Three of these position a wafer carrier on a purge station's stage, so the yearly need is 90.

The datum is the load plane, the top face of an 18 mm aluminium stage plate. Above it the SEMI E57 shape applies: 12 mm diameter, 13 mm high, with a flank of 15 mm radius that touches the carrier's 45 degree groove at 4.24 mm radius and 10.26 mm height. In the plate, each position has an 8 mm reamed bore 7 mm deep, then a 4.5 mm hole on through, with a 7.5 mm counterbore from below that ends 12.5 mm under the load plane.

The three must hold their pattern within 0.1 mm. A full carrier with its clamp presses with about 136 N in total, and carriers slide on the flanks at every loading. The stage is wiped with diluted isopropanol, and worn pieces must be replaceable.

About 45 N a pin is little. Position and a smooth flank matter more.

A 7.98 mm shank fits the 8 mm bore with 0.02 mm of play, a small share of the 0.1 mm allowed. Above it the body steps out to 12 mm, and this shoulder sits on the load plane, so the plate's top face sets the height. The shank is 6.5 mm long and stops short of the bore's floor. If it touched there, the shoulder would lift.

An M4 thread enters from below and runs 1.5 mm past the shoulder. A screw from under the plate pulls the pin down with 6 mm of engagement. Nothing breaks the flank, and a worn pin comes out with one screw.

I turn it from 304 bar, which needs no coating that a carrier could rub off. Shank and shoulder are cut in one chucking, so they run true. Electropolishing smooths the flank.

CAD program (FreeCAD, mm):

```python
"""Locating pin. SEMI E57: the R15 flank bears on the carrier's 45 degree groove."""

import FreeCAD as App
import Part
from FreeCAD import Vector

Z = Vector(0, 0, 1)

PITCH = {2.5: 0.45, 3: 0.5, 4: 0.7, 5: 0.8, 6: 1, 8: 1.25, 12: 1.75}
PIN_D, PIN_H, PIN_SHOULDER, PIN_TOUCH = 12, 13, 8.14, (4.24, 10.26)  # SEMI E57
PIN_SHANK = 8
PIN_SEAT = 7
PIN_THREAD_TOP = 1.5


def core(d):
    """The tap drill."""
    return round(d - PITCH[d] + 0.001, 1 if d > 3 else 2)


def tap(part, point, into, d, depth):
    """Blind thread; the tap drill goes two pitches further and leaves its point."""
    r, floor = core(d) / 2, depth + 2 * PITCH[d]
    part = part.cut(Part.makeCylinder(d / 2, depth, point, into))
    part = part.cut(Part.makeCylinder(r, floor, point, into))
    return part.cut(Part.makeCone(r, 0, 0.6 * r, point + into * floor, into))


shank = PIN_SHANK / 2 - 0.01
start, end = Vector(PIN_D / 2, 0, PIN_SHOULDER), Vector(0.5, 0, PIN_H)
flank = Part.Arc(start, Vector(PIN_TOUCH[0], 0, PIN_TOUCH[1]), end).toShape()
outline = Part.makePolygon([
    end,
    Vector(0, 0, PIN_H),
    Vector(0, 0, 0.5 - PIN_SEAT),
    Vector(shank - 0.4, 0, 0.5 - PIN_SEAT),
    Vector(shank, 0, 1.2 - PIN_SEAT),
    Vector(shank, 0, 0),
    Vector(PIN_D / 2, 0, 0),
    start,
])
profile = Part.Face(Part.Wire([flank] + outline.Edges))
part = profile.revolve(Vector(0, 0, 0), Z, 360)
part = tap(part, Vector(0, 0, -PIN_SEAT), Z, 4, PIN_SEAT + PIN_THREAD_TOP)

result = part
Part.show(result)
```
